A robot's turret must be cushioned when it overruns its range in either direction, and this part is the cushion, 1,000 a year. It sits on a flat iron pad round a vertical steel pin, 20 mm across, which stands 12 mm proud and 150.5 mm behind the turning axis; a steel strap is screwed to the pin's top, the base's cone stands 135.1 mm from the axis at pad height and leans away above, and the space behind is open to 280 mm. A dog on the turret, spanning radii of 138 to 155 mm and hanging to 1 mm above the pad, should meet it squarely with a flank that is parallel to the radius through the pin and 22 mm to one side, pressing with 7.6 kN at the drive's peak torque.

The pin carries the stopping force; this part only has to soften the blow and present a flat face to the dog on each side. I use NBR sheet of 90 Shore A, 12 mm thick to match the pin, so the strap lies on both. A water jet cuts the outline and the hole in one clamping; a steel-rule die would leave the sides of so thick and hard a sheet hollow, and the dog needs them flat.

The block is 44 mm wide, which puts its faces 22 mm either side of the pin's centre and leaves 12 mm of rubber between dog and steel. At 7.6 kN on a contact of about 17 by 11 mm the pressure is some 40 MPa, so the rubber is squeezed hard and the pin takes over.

The front edge lies 15 mm ahead of the pin's centre, 135.5 mm from the axis. That covers the dog's inner edge and clears the cone by 0.4 mm. The block runs 43 mm to the rear, 58 mm long in all. The hole is 20 mm, without play, and the corners have a 2 mm radius.

The model, in build123d:

```python
"""Waist bumper. The origin is the pin's centre at the face of the iron pad, and +x looks to the turning axis."""

import math
from typing import NamedTuple
from build123d import *

PITCH = {3: 0.5, 4: 0.7, 5: 0.8, 6: 1, 8: 1.25, 10: 1.5, 12: 1.75, 14: 2}
TAP_DRILL = {3: 2.5, 4: 3.3, 5: 4.2, 6: 5, 8: 6.8, 10: 8.5, 12: 10.2, 14: 12}
CLEARANCE = {3: 3.4, 4: 4.5, 5: 5.5, 6: 6.6, 8: 9, 10: 11, 14: 15.5}
PULL_THREADS = {8: (5, 8), 12: (6, 12), 20: (10, 18)}  # ISO 8733 pins: the thread in the end, and its depth
PIN_PRESS = 0.03  # the stop pins' holes are reamed so much under size


def up(x, y, z):
    return Plane((x, y, z), (1, 0, 0), (0, 0, 1))


def polar(radius, angle, centre=(0, 0)):
    return centre[0] + radius * math.cos(math.radians(angle)), centre[1] + radius * math.sin(math.radians(angle))


def corners(u, v, centre=(0, 0)):
    return [(centre[0] + a * u, centre[1] + b * v) for a, b in ((1, 1), (-1, 1), (-1, -1), (1, -1))]


CENTRE = [(0, 0)]


class Holes(NamedTuple):
    """Like holes that go into a face. kind: plain, tapped, reamed or sunk."""
    face: Plane
    spots: list
    d: float
    depth: float
    kind: str = "plain"
    through: bool = True
    above: float = 0  # a curved or sloping wall may stand so far over the face

    @property
    def drilled(self):
        """How deep the drill's full diameter goes."""
        return self.depth + (0 if self.through else math.ceil(2 * PITCH[self.d]) if self.kind == "tapped" else 0.6 * (self.kind == "reamed"))

    @property
    def pointed(self):
        """It is drawn with the cone of a 118 degree drill."""
        return not self.through and self.kind in ("plain", "reamed")

    @property
    def places(self):
        return [self.face.location * Pos(u, v) for u, v in self.spots]


class Screws(NamedTuple):
    """Like screws whose heads bear on a face, through a grip, into tapped holes."""
    face: Plane
    spots: list
    size: int
    length: float
    grip: float

    @property
    def places(self):
        return [self.face.location * Pos(u, v) for u, v in self.spots]

    def clear(self):
        return Holes(self.face, self.spots, CLEARANCE[self.size], self.grip)

    def tapped(self, through=0):
        depth = through or math.ceil(self.length - self.grip + 2 * PITCH[self.size])
        return Holes(self.face.offset(-self.grip), self.spots, self.size, depth, "tapped", bool(through))


def cutter(profile):
    """The room that a turning tool of this profile clears, about z."""
    return Solid.revolve(Face(Wire.make_polygon([(r, 0, z) for r, z in profile])), 360, Axis.Z)


def drill(*groups):
    tools = []
    for holes in groups:
        pilot = TAP_DRILL[holes.d] if holes.kind == "tapped" else holes.d - 0.2 * (holes.kind == "reamed")
        tip = [(pilot / 2, -holes.depth), (pilot / 2, -holes.drilled)] if holes.drilled > holes.depth else []
        tool = cutter([(0, holes.above), (holes.d / 2, holes.above), (holes.d / 2, -holes.depth), *tip, (0, -holes.drilled - 0.3 * pilot * holes.pointed)])
        tools += [place * tool for place in holes.places]
    add(tools, mode=Mode.SUBTRACT)


def outline(points):
    """A flat face through (u, v) corners; a third number rounds that corner."""
    face = Face(Wire.make_polygon([(p[0], p[1], 0) for p in points]))
    for u, v, radius in (p for p in points if len(p) == 3):
        face = face.fillet_2d(radius, [face.vertices().sort_by_distance((u, v, 0))[0]])
    return face if face.normal_at().Z > 0 else -face


def wrap(circles, grow=0):
    """The face inside a band drawn anticlockwise round (u, v, radius) circles."""
    circles = [(u, v, r + grow) for u, v, r in circles]
    pairs = list(zip(circles, circles[1:] + circles[:1]))
    normals = [math.degrees(math.atan2(b[1] - a[1], b[0] - a[0]) - math.acos((a[2] - b[2]) / math.dist(a[:2], b[:2]))) for a, b in pairs]
    edges = []
    for k, (a, b) in enumerate(pairs):
        start, sweep = normals[k - 1], (normals[k] - normals[k - 1]) % 360
        edges.append(Edge.make_three_point_arc(*(polar(a[2], start + sweep * share, a) for share in (0, 0.5, 1))))
        edges.append(Edge.make_line(polar(a[2], normals[k], a), polar(b[2], normals[k], b)))
    return Face(Wire(edges))


BOX_TOP = 190
BUMPER_THICK, STRAP_SHEET = 12, 2  # rubber of 90 Shore A


class Bumper(NamedTuple):
    """A rubber block on soft steel pins, kept on by a strap. In a crash the pins bend before a casting breaks; they are drawn by their threads and renewed."""
    pad: Plane
    size: tuple
    pin: tuple  # diameter, length
    spots: list
    strap: tuple
    wall: float = 0  # the pins' holes go through so much, or are blind
    tail: float = 0  # the block reaches so much further to -x

    def shape(self, radius):
        return pad(self.size[0] + self.tail, self.size[1], radius, (-self.tail / 2, 0))

    @property
    def holes(self):
        return Holes(self.pad, self.spots, self.pin[0] - PIN_PRESS, self.wall or self.pin[1] - BUMPER_THICK + 1, "reamed", bool(self.wall))

    @property
    def pull_hole(self):
        return Holes(up(0, 0, BUMPER_THICK), CENTRE, *PULL_THREADS[self.pin[0]], "tapped", False)

    @property
    def screws(self):
        return Screws(self.pad.offset(BUMPER_THICK + STRAP_SHEET), self.spots, self.pull_hole.d, round(1.6 * self.pull_hole.d), STRAP_SHEET)


J1_BUMPER = Bumper(up(-150.5, 0, BOX_TOP + 8), (30, 44), (20, 45), CENTRE, (20, 20), tail=28)


def holes_at(spots, d):
    return [Pos(u, v) * Face(Wire.make_circle(d / 2)) for u, v in spots]


def pad(width, height, radius, centre=(0, 0)):
    return outline([(u, v, radius) for u, v in corners(width / 2, height / 2, centre)])


def cut_sheet(thickness, faces, openings, holes=()):
    with BuildPart() as piece:
        with BuildSketch():
            add(faces)
            if openings:
                add(openings, mode=Mode.SUBTRACT)
        extrude(amount=thickness)
        if holes:
            drill(*holes)
    return piece.part


bumper = J1_BUMPER

d = bumper.pin[0]

result = cut_sheet(BUMPER_THICK, bumper.shape(2), wrap([(*spot, d / 2) for spot in bumper.spots]) if len(bumper.spots) > 1 else holes_at(bumper.spots, d))
```
